- Keeps hair and dust out of the bronze bush of a robot's side brush, and the grease in.
- The shaft is plastic, 6.8 mm in diameter here, and turns at 170 rpm in both senses over the two brushes.
- It sits on the flat end of the bearing neck, 13.9 mm in diameter, which points down to the floor.
- The bush ends flush with that face, in a seat that opens to 10.8 mm there. Its bore is 7.03 mm, so the shaft has play.
- The brush's hub turns 1.6 mm below that face and can rise by 0.1 mm.
- The motor has little torque to spare, so drag must be slight.
- 100,000 a year, two in each robot.

A lip seal would drag too much on a small motor. A felt ring only has to touch, and it soaks up some grease. The rubbing speed is low: π × 6.8 × 170 / 60 = 60 mm/s.

The bore is 6.2 mm, 0.6 mm under the shaft, so it touches all round even when the shaft runs off the middle. The shaft can move (7.03 − 6.8) / 2 = 0.12 mm to each side. A bore of 6.7 mm would overlap it by only 0.05 mm, so a gap of about 0.07 mm would open on one side and let in dust and fine hair. At 6.2 mm the felt overlaps by 0.3 mm a side, and still by 0.3 − 0.12 = 0.18 mm on the side that the shaft moves away from. The felt is a soft grade, to keep the drag slight. The outside is 14 mm and covers the whole end of the neck. The glue goes only on the plastic round the bush, a ring about 1.5 mm wide; further in it would clog the bush. At 1 mm thick it leaves 0.6 mm to the hub, or 0.5 mm when the hub rises, so the hub never rubs on it. It is a flat ring with one hole, so a steel-rule die cuts it from sheet in one stroke.

The model, in build123d:

```python
"""Felt washer."""

from build123d import *

DRAFT = 0.6
FELT_BORE = 6.2  # 0.3 a side under the shaft, more than its play in the bush; the felt is soft
BRUSH_NECK = 14.0


def discs(d, *spots):
    with BuildSketch() as sketch:
        with Locations(*[tuple(s) for s in spots or [(0, 0)]]):
            Circle(d / 2)
    return sketch.sketch


def prism(sketch, start, end, draft=DRAFT, on=Plane.XY):
    """A sketch, or several, drawn from one height to another; its sides lean in by the draft on the way."""
    solids, base = [], Plane((0, 0, start), z_dir=(0, 0, 1 if end > start else -1))
    for face in (f for s in (sketch if isinstance(sketch, list) else [sketch]) for f in s.faces()):
        solid = Solid.extrude(Pos(0, 0, start) * face, Vector(0, 0, end - start))
        if draft:
            solid = solid.draft([f for f in solid.faces() if abs(f.normal_at().Z) < 0.5], base, draft)
        solids.append(solid.moved(on.location))
    return solids


def pad(sketch, start, end, draft=DRAFT, on=Plane.XY):
    add(prism(sketch, start, end, draft, on))


bore = FELT_BORE
outside = BRUSH_NECK
wide = 1

with BuildPart() as ring:
    pad(discs(outside) - discs(bore), 0, wide, 0)

result = ring.part
```
